Two upright plates, 86 mm apart, carry a peristaltic pump's rotor and its tube cassette; design the one on the motor's side, for 1,000 pumps a year. From the rotor's axis and the plate's inner face, with y the way the cassette is pushed in and z up, cassette ears reach 3.3 mm into the plate and must stop at y = -29, one 5 mm thick at z = -10.2 and one 11.2 mm thick at z = 13.3, which is also parked on end between y = 15.4 and 27; the bearing is 13 x 5 mm, a bridge has M4 threads at (-33.5, -3) and (-21, -3), the motor's block has M3 screws at (±24.5, ±11.5) and 3 mm dowels at (-15, 7) and (15, -7), a 19 mm coupling starts 6.3 mm out with a set screw at 9 mm, turned from above, and a transport lock's M4 screw enters at y = -53, z = -7.5, 8 mm out. Fitting takes up to 30 N.

Bearing, dowels and ear stops must agree with one another, so the plate is milled from 6061 aluminium and anodised.

It is 12 mm thick. Behind the 3.8 mm parking pocket, a hole for one of the block's screws goes 6.5 mm deep, which leaves 1.7 mm between them. The same thickness holds the bearing's seat and, from the other side, a 21 mm recess for the coupling.

The ear slots are 4 mm deep and 0.2 mm higher than the ears. Their corners are relieved, so that a square ear bears on the flat end and the cutter's radius does not hold it off. The lower slot's mouth flares by 1.2 mm a side to guide the ear in.

The bearing's seat is 13.01 mm, so the outer ring slides in by hand. Dowel holes of 3.02 mm slip over the block's dowels and line the rotor up with its motor. A 4.5 mm hole from the top admits the key for the coupling. The bridge's screws are countersunk, because the block covers one of them.

The part in CadQuery (millimetres):

```python
"""Inner cheek. The rotor's axis is the x axis; x = 0 is midway between the two cheeks, so this one's inner face lies at x = 43."""

import cadquery as cq

NEST_AT = (67, -86, 85.5)
LOCK_THREADS = [(48, -49.4), (61.5, -49.4)]
ROTOR_AT = (74, 71, 165)
SPAN = 86
INNER_T = 12
CHEEK_Y, CHEEK_Z, CHEEK_NOSE = (-45, 29), (-15.5, 22), (-53, -1)
SLOT_END, SLOT_DEPTH, LOWER_SLOT, UPPER_SLOT = -29, 4, (-12.8, -7.6), (7.6, 19)  # take the cassette's ears
SLOT_RELIEF, SLOT_FLARE = 1.6, (3, 1.2)  # the lower slots' lead-in: long, and wide a side
REST_Y, REST_Z = (15.4, 27), (2.5, 9.5)  # the pocket in which its upper housing is parked, with the feed tubes above the cheek
BRIDGE_SCREWS = [(-33.5, -3), (-21, -3)]
BEARING_D = 13
BEARING_W = 5
BEARING_SEAT = BEARING_D + 0.01  # H7: the outer rings slide in by hand, and the rotor floats 0.2 between the seats' floors
COUPLING_X, COUPLING_L, COUPLING_D = 49.3, 25, 19
BLOCK_X = SPAN / 2 + INNER_T
BLOCK_SCREWS = [(y, z) for y in (-24.5, 24.5) for z in (-11.5, 11.5)]
CHEEK_DOWELS = [(-15, 7), (15, -7)]  # put the rotor in line with its motor
DOWEL_FREE = 3.02
PITCH, CLEAR = {3: 0.5, 4: 0.7}, {3: 3.4, 4: 4.5}
HEAD = {"ISO10642": {3: 6.72, 4: 8.96}}


def tapped(mouths, m, depth):
    """Blind threads, drilled three pitches deeper."""
    return mouths.cboreHole(m - PITCH[m], m, depth, depth + 3 * PITCH[m])


LOCK_REACH = 10  # in x, from the thread in the instrument's microplate carrier to the cheek's; the transport lock joins the two
COUPLING_SCREWS = [COUPLING_X + 2.7, COUPLING_X + COUPLING_L - 2.7]
CHEEK_KEYHOLE = (COUPLING_SCREWS[0], 0, CHEEK_Z[1])  # for the key of the coupling's first set screw
CHEEK_THREAD = (NEST_AT[0] + LOCK_THREADS[0][0] + LOCK_REACH - ROTOR_AT[0], CHEEK_NOSE[0], -7.5)  # for the transport lock


def cheek(thick):
    """A cheek with the cassette's slots and the bearing's seat."""
    (y0, y1), (z0, z1), (ny, nz), face = CHEEK_Y, CHEEK_Z, CHEEK_NOSE, SPAN / 2
    (ry0, ry1), (rz0, rz1) = REST_Y, REST_Z
    inner = cq.Plane.named("YZ", (face, 0, 0))

    corners = [(ny, z0, 1), (y1, z0, 3), (y1, z1, 5), (y0, z1, 5), (y0, nz, 4), (ny, nz, 1.5)]
    plate = cq.Workplane(inner).polyline([(y, z) for y, z, _ in corners]).close().extrude(thick)
    for y, z, r in corners:
        plate = plate.edges(cq.selectors.NearestToPointSelector((face + thick / 2, y, z))).fillet(r)

    # working slots, with relieved corners
    r, (low, high), (long, wide) = SLOT_RELIEF, LOWER_SLOT, SLOT_FLARE
    lower_slot = (
        cq.Workplane(inner)
        .moveTo(ny - long, low - 2 * wide)
        .lineTo(ny + long, low)
        .lineTo(SLOT_END - 2 * r, low)
        .threePointArc((SLOT_END - r, low - r), (SLOT_END, low))
        .lineTo(SLOT_END, high)
        .threePointArc((SLOT_END - r, high + r), (SLOT_END - 2 * r, high))
        .lineTo(ny + long, high)
        .lineTo(ny - long, high + 2 * wide)
        .close()
        .extrude(SLOT_DEPTH)
    )
    low, high = UPPER_SLOT
    upper_slot = (
        cq.Workplane(inner)
        .moveTo(y0 - 1, low)
        .lineTo(SLOT_END, low)
        .threePointArc((SLOT_END + r, low + r), (SLOT_END, low + 2 * r))
        .lineTo(SLOT_END, high - 2 * r)
        .threePointArc((SLOT_END + r, high - r), (SLOT_END, high))
        .lineTo(y0 + 8, high)
        .lineTo(y0 + 8, z1 + 1)
        .lineTo(y0 - 1, z1 + 1)
        .close()
        .extrude(SLOT_DEPTH)
    )

    # rest slot
    rest_slot = (
        cq.Workplane(inner)
        .moveTo(-6, z1 + 1)
        .radiusArc((ry0, rz1), 32)
        .lineTo(ry0, rz0)
        .lineTo(ry1, rz0)
        .lineTo(ry1, rz1)
        .lineTo(y1 + 1, rz1)
        .lineTo(y1 + 1, z1 + 1)
        .close()
        .extrude(SLOT_DEPTH - 0.2)
        .edges("|X").edges("<Z")
        .fillet(1.6)
    )
    plate = plate.cut(lower_slot).cut(upper_slot).cut(rest_slot)

    return (
        plate
        .copyWorkplane(cq.Workplane("ZY", origin=(face, 0, 0)))
        .cboreHole(BEARING_D - 2, BEARING_SEAT, BEARING_W + 0.1, BEARING_W + 1)
        .copyWorkplane(cq.Workplane("YZ", origin=(face + thick, 0, 0)))
        .pushPoints(BRIDGE_SCREWS)
        .cskHole(CLEAR[4], HEAD["ISO10642"][4], 90)
    )


block_side = cq.Workplane("YZ", origin=(BLOCK_X, 0, 0))

plate = (
    cheek(INNER_T)
    .copyWorkplane(block_side)
    .hole(COUPLING_D + 2, INNER_T - BEARING_W - 1)
    .copyWorkplane(cq.Workplane("XY", origin=CHEEK_KEYHOLE))
    .hole(4.5, CHEEK_Z[1] - 8)
    .copyWorkplane(block_side)
    .pushPoints(CHEEK_DOWELS)
    .hole(DOWEL_FREE, 6)
)
plate = tapped(plate.copyWorkplane(block_side).pushPoints(BLOCK_SCREWS), 3, 5)
plate = tapped(plate.copyWorkplane(cq.Workplane("XZ", origin=CHEEK_THREAD)), 4, 8.5)

result = plate
```
